A hoist motor needs the conductor cage of its rotor. The motor has two poles and only a run capacitor, so its starting torque is weak, yet it must start against about 0.9 N m. It then runs at 2,680 rpm, two minutes in ten.

The laminated core is 52 mm long and 53.4 mm in diameter. It has 18 closed slots, 3.4 mm wide and 8.4 mm deep with round ends, lying between radii of 17.5 and 25.9 mm. They twist by 15 degrees from end to end. The cage has to fill them and join all the conductors at both ends.

Room at the ends:
- Rear: the poles of a brake magnet begin 6 mm from the core, and its 24 mm hub ends 0.5 mm from it.
- Front: a bearing boss begins 11 mm from the core; the shaft there is 21 mm thick.
- All round: the stator's bore is 54 mm.

We build 5,000 motors a year.

Bars in closed, twisted slots can't be pushed in, so the cage is die-cast straight into the core and both end rings form in the same shot.

The alloy is chosen for its resistance. A380 has more than twice that of pure aluminium, which raises the torque at standstill, where a motor with only a run capacitor is weak. The price is more slip and more heat in the rotor, acceptable at two minutes in ten.

The 18 bars fill their slots, 26 mm² each. In a two-pole motor the ring current adds up over many bars: it is 1 / (2 x sin 10°) = 2.9 times the current of one bar. The rings therefore need far more section than a bar. Each is 5.5 mm thick and about 11 mm wide, or 60 mm², 2.3 times a bar. At the rear that leaves 0.5 mm to the magnet's poles.

The rings run from 30 to 52.8 mm in diameter at the core, so they cover every bar's end and stay inside the stator's bore. Their sides taper so that they leave the die.

The part in FreeCAD (millimetres):

```python
"""Rotor cage. Skewed bars between two rings; the alloy has twice pure aluminium's resistance, so that the motor starts under load."""

import FreeCAD as App
import Part
from FreeCAD import Vector

STATOR_BORE = 54
STATOR_SLOTS = 24
AIR_GAP = 0.3
ROTOR_SLOTS = 18
ROTOR_SKEW = 360 / STATOR_SLOTS  # one stator slot, so that the rotor starts under load wherever it stands
ROTOR_L = 52
END_RING = 5.5


def rotor_bars():
    x = STATOR_BORE / 2 - AIR_GAP - 5
    r = 3.4 / 2
    half = 8.4 / 2 - r
    slot = Part.Wire([
        Part.LineSegment(Vector(x - half, -r, 0), Vector(x + half, -r, 0)).toShape(),
        Part.Arc(Vector(x + half, -r, 0), Vector(x + half + r, 0, 0), Vector(x + half, r, 0)).toShape(),
        Part.LineSegment(Vector(x + half, r, 0), Vector(x - half, r, 0)).toShape(),
        Part.Arc(Vector(x - half, r, 0), Vector(x - half - r, 0, 0), Vector(x - half, -r, 0)).toShape(),
    ])
    # a straight sweep, turned by a helix
    spine = Part.Wire([Part.makeLine(Vector(0, 0, 0), Vector(0, 0, ROTOR_L))])
    helix = Part.Wire(Part.makeHelix(360 / ROTOR_SKEW * ROTOR_L, ROTOR_L, 1).Edges)
    sweep = Part.BRepOffsetAPI.MakePipeShell(spine)
    sweep.setAuxiliarySpine(helix, True, 0)
    sweep.add(slot)
    sweep.build()
    sweep.makeSolid()
    bar = sweep.shape()
    return [bar.rotated(Vector(0, 0, 0), Vector(0, 0, 1), i * 360 / ROTOR_SLOTS) for i in range(ROTOR_SLOTS)]


def end_ring(face, way):
    base, out = Vector(0, 0, face), Vector(0, 0, way)
    outside = Part.makeCone(52.8 / 2, 52 / 2, END_RING, base, out)
    return outside.cut(Part.makeCone(30 / 2, 31 / 2, END_RING, base, out))


bars = rotor_bars()
rings = [end_ring(face, way) for face, way in ((0, -1), (ROTOR_L, 1))]
cage = rings[0].multiFuse(bars + rings[1:])

result = cage
Part.show(result)
```
